We need the top cover for the add-on deck of a microplate robot, 400 a year. It hides the deck's chassis plate and sheds spills; racks stand over it.

Datum: the robot's turning axis, x to the right; heights from the standoff tops.
- Fifteen M4 standoffs, hexagons 7 mm across flats, carry it, at (−254, 0), (−309, ±49.5), (−200, ±58), (−179.7, ±105.2), (−139, ±183), (−174.8, ±184.2), (−248.6, ±190.1) and (−176.8, ±258.2). Pads 25 mm across are screwed down on top of it.
- Chassis plate, aluminium: top 12 mm below the standoff tops, round edge at radius 367.2, straight edge at x = −121.8. That edge has three finger notches at y = 0 and ±264, 66 wide at the edge and 16 deep, to be kept open.
- The main deck's side stands at x = −114.5.

Three full racks put 90 N on the pads. 15 to 40 °C, wiped daily.

The racks press through the pads and the 3 mm sheet straight onto the standoffs. Round its hole the sheet rests on 21 mm² of each standoff, and even a whole rack's 30 N on one of them is 1.4 N/mm², little for ABS. The screws press harder: 0.2 N·m gives about 250 N, or 12 N/mm², and they are tightened no further. So the cover only has to be clamped, closed and easy to wipe. At 400 a year a part 700 mm long suits thermoforming: 3 mm ABS over one tool, then routing.

The sides lean 7° so that the sheet leaves the tool, the top edge has a 4.5 mm radius and the two corners 15 mm. The skirt starts at radius 372 and x = −117. It reaches 1 mm below the chassis plate's top and hides the joint, with 2.5 mm left to the main deck. It follows the three finger notches with 14 mm radii, which the sheet can draw into.

The fifteen holes are 5.2 mm for M4 screws. ABS grows more than aluminium: over 258 mm and 20 °C the difference is about 0.3 mm, and the holes leave 0.6 mm on every side.

The part in build123d (millimetres):

```python
"""Expansion cover. z = 0 is the skirt's lower edge, 13 below the standoff tops."""

import math
from build123d import *

REACH = 254
WALL = 3  # the sheet's thickness
FOOT_H = 5
TRAY_T, PILLAR_L, STANDOFF_L = 2, 60, 12
CHASSIS_T = 10
TRAY_Z = FOOT_H + WALL
CHASSIS_Z = TRAY_Z + TRAY_T + PILLAR_L
CHASSIS_TOP = CHASSIS_Z + CHASSIS_T
SKIRT_Z, DECK_Z = CHASSIS_TOP - 1, CHASSIS_TOP + STANDOFF_L + WALL
DECK_H, DECK_DRAFT, DECK_EDGE = DECK_Z - SKIRT_Z, 7, 4.5
ARC_R, ARC_X, ARC_CORNER = 372, -117, 15
NOTCH_Y, NOTCH_W, NOTCH_DEEP, NOTCH_R = 264, 58, 19, 14
DECK_HOLE = 5.2
PAD_INNER, PAD_OUTER = (200, 58), (309, 49.5)  # from the axis, and to each side
CORNER, CORNER_PAD = 46.5, (-139, 183)  # the corner stations' angle from the middle one; their pad that the deck's edge displaces
ARC_BEARINGS = (180 + CORNER, 180, 180 - CORNER)


def at_station(bearing, u, v=0):
    a = math.radians(bearing)
    return round(u * math.cos(a) - v * math.sin(a), 1), round(u * math.sin(a) + v * math.cos(a), 1)


PINS = [at_station(a, PAD_OUTER[0], -PAD_OUTER[1]) for a in ARC_BEARINGS]
ARC_PADS = [at_station(a, *PAD_OUTER) for a in ARC_BEARINGS] + [(CORNER_PAD[0], end * CORNER_PAD[1]) for end in (-1, 1)] + \
    [p for a in ARC_BEARINGS for side in (-1, 1) if (p := at_station(a, PAD_INNER[0], side * PAD_INNER[1]))[0] < ARC_X]
ARC_DISCS = [at_station(a, REACH) for a in ARC_BEARINGS]
HIGH = (Align.CENTER, Align.CENTER, Align.MAX)
UP = (0, 0, 1)


def on(way, level, points):
    """Places on a face that looks along way and lies at level; points are the other two coordinates."""
    k = [abs(v) for v in way].index(1)
    return [Plane((*p[:k], level, *p[k:]), x_dir=(k != 0, k == 0, 0), z_dir=way).location for p in points]


def drill(places, d, depth):
    with Locations(*places):
        Cylinder(d / 2, depth, align=HIGH, mode=Mode.SUBTRACT)


def drafted(outline, z0, z1, edge):
    """A deck's body: its outline at z0, drawn up to z1, with a round top edge."""
    with BuildPart() as body:
        extrude(Plane.XY.offset(z0) * outline, z1 - z0, dir=UP, taper=DECK_DRAFT)
        fillet(body.edges().group_by(Axis.Z)[-1], edge)
    return body.part


def set_in(inset, z):
    """How far a deck's side lies inside its foot line, at height z and inset under the skin."""
    return inset / math.cos(math.radians(DECK_DRAFT)) + z * math.tan(math.radians(DECK_DRAFT))


def segment(r, x, corner, notch_by=None):
    """The expansion deck's outline: the part of a circle left of x; its cover has three finger notches."""
    with BuildSketch() as sketch:
        Circle(r)
        with Locations((x, 0)):
            Rectangle(2 * r, 3 * r, align=(Align.MIN, Align.CENTER), mode=Mode.SUBTRACT)
        fillet([v for v in sketch.vertices() if abs(v.X - x) < 0.01], corner)
        if notch_by is not None:
            deep = NOTCH_DEEP + notch_by * (math.hypot(1, 2 * NOTCH_DEEP / NOTCH_W) - 1)
            half = deep * NOTCH_W / 2 / NOTCH_DEEP
            for y in (-NOTCH_Y, 0, NOTCH_Y):
                Polygon((x - deep, y), (x + deep, y - 2 * half), (x + deep, y + 2 * half), align=None, mode=Mode.SUBTRACT)
                fillet(sketch.vertices().sort_by_distance((x - deep, y, 0))[0], NOTCH_R + notch_by)
                for side in (-1, 1):
                    fillet(sketch.vertices().sort_by_distance((x, y + side * half, 0))[0], NOTCH_R - notch_by)
    return sketch.sketch


def arc_body(inset=0, low=0):
    by = set_in(inset, low)
    return drafted(segment(ARC_R - by, ARC_X - by, ARC_CORNER - by, by), low, DECK_H - inset, DECK_EDGE - inset)


with BuildPart() as cover:
    add(arc_body())
    add(arc_body(WALL, -1), mode=Mode.SUBTRACT)
    drill(on(UP, DECK_H, ARC_PADS + ARC_DISCS + PINS), DECK_HOLE, WALL)

result = cover.part
```
